A ballast trolley runs along the top of a robot. Its deck comes in two halves with a drive belt between them, and one member has to join the halves, carry a lead weight at each end and give the drive motor a footing.

From the trolley's middle, each half is screwed on from below at 14 and 36 mm, with M5. It also has a tongue 6 mm wide and 1.5 mm high, from 46 to 66 mm out, that should keep it square. The motor's footing takes two M5 screws from above, on the left, at 38 and 80 mm. The weights' brackets have square openings of 20.2 mm, from 94 to 110 mm out on both sides, with an M5 screw from below at 102 mm. The weights lie flat against the brackets' outer faces.

Each weight is 800 g. The motor's place may still shift by a few millimetres during setting up. One per year.

Eight M5 screws enter from two sides, and some of them may still move. That suits a slotted bar better than a drilled one: in 20 × 20 V-slot extrusion the nuts slide to wherever they are wanted. The section also fills the brackets' 20.2 mm openings with 0.2 mm of play, and its lower slot takes the decks' tongues.

The length is 220 mm, so the ends finish flush with the brackets' outer faces and the weights can lie flat. A weight of 800 g pulls with 7.8 N at the end of a bar held out to 66 mm, which is nothing for this section.

The piece is sawn from 6063-T6 stock and needs no other machining. Both ends stay open in the brackets, where a hand can reach them, so it is tumbled to take off the saw's burr, then black anodised.

The model, in build123d:

```python
"""Cross bar, drawn upright: its left end is at z = 0, and the trolley's middle at z = 110."""

from functools import cache
from build123d import *

CUT = Mode.SUBTRACT
CELL, SLOT_MOUTH, SLOT_NECK, SLOT_LIP, SLOT_WIDE, SLOT_DEEP, CORE_HOLE = 20, 9.2, 6.2, 1.8, 11, 6.1, 4.2
CROSS_L = 220


def profile_outline(cells):
    """The outline of a V-slot section, one cell along X and so many along Y."""
    v = (SLOT_MOUTH - SLOT_NECK) / 2
    half = [(SLOT_MOUTH / 2, 0), (SLOT_NECK / 2, v), (SLOT_NECK / 2, SLOT_LIP), (SLOT_WIDE / 2, SLOT_LIP), (SLOT_WIDE / 2, 3.4), (2.8, SLOT_DEEP)]
    slot = [(-u, d) for u, d in half] + half[::-1]
    points = []
    for (ox, oy), count, off in (((1, 0), cells, 1), ((0, 1), 1, cells), ((-1, 0), cells, 1), ((0, -1), 1, cells)):
        end = count * CELL / 2 - 0.8
        run = [(-end, 0), *((CELL * (k - (count - 1) / 2) + u, d) for k in range(count) for u, d in slot), (end, 0)]
        points += [(ox * (off * CELL / 2 - d) - oy * u, oy * (off * CELL / 2 - d) + ox * u) for u, d in run]
    return points


def profile_cores(cells):
    return [(0, CELL * (k - (cells - 1) / 2)) for k in range(cells)]


def profile_voids(cells):
    half = [(8.2, 2.7), (6.2, 2.7), (2.8, 6.1)]
    void = half + [(-x, y) for x, y in half[::-1]]
    void += [(-x, -y) for x, y in void]
    return [[(x, y + CELL * (k - cells / 2)) for x, y in void] for k in range(1, cells)]


def extrusion(cells, length):
    with BuildPart() as part:
        with BuildSketch():
            Polygon(*profile_outline(cells), align=None)
            for void in profile_voids(cells):
                Polygon(*void, align=None, mode=CUT)
            with Locations(*profile_cores(cells)):
                Circle(CORE_HOLE / 2, mode=CUT)
        extrude(amount=length)
    return part.part


@cache
def make_cross_bar():
    return extrusion(1, CROSS_L)


result = make_cross_bar()
```
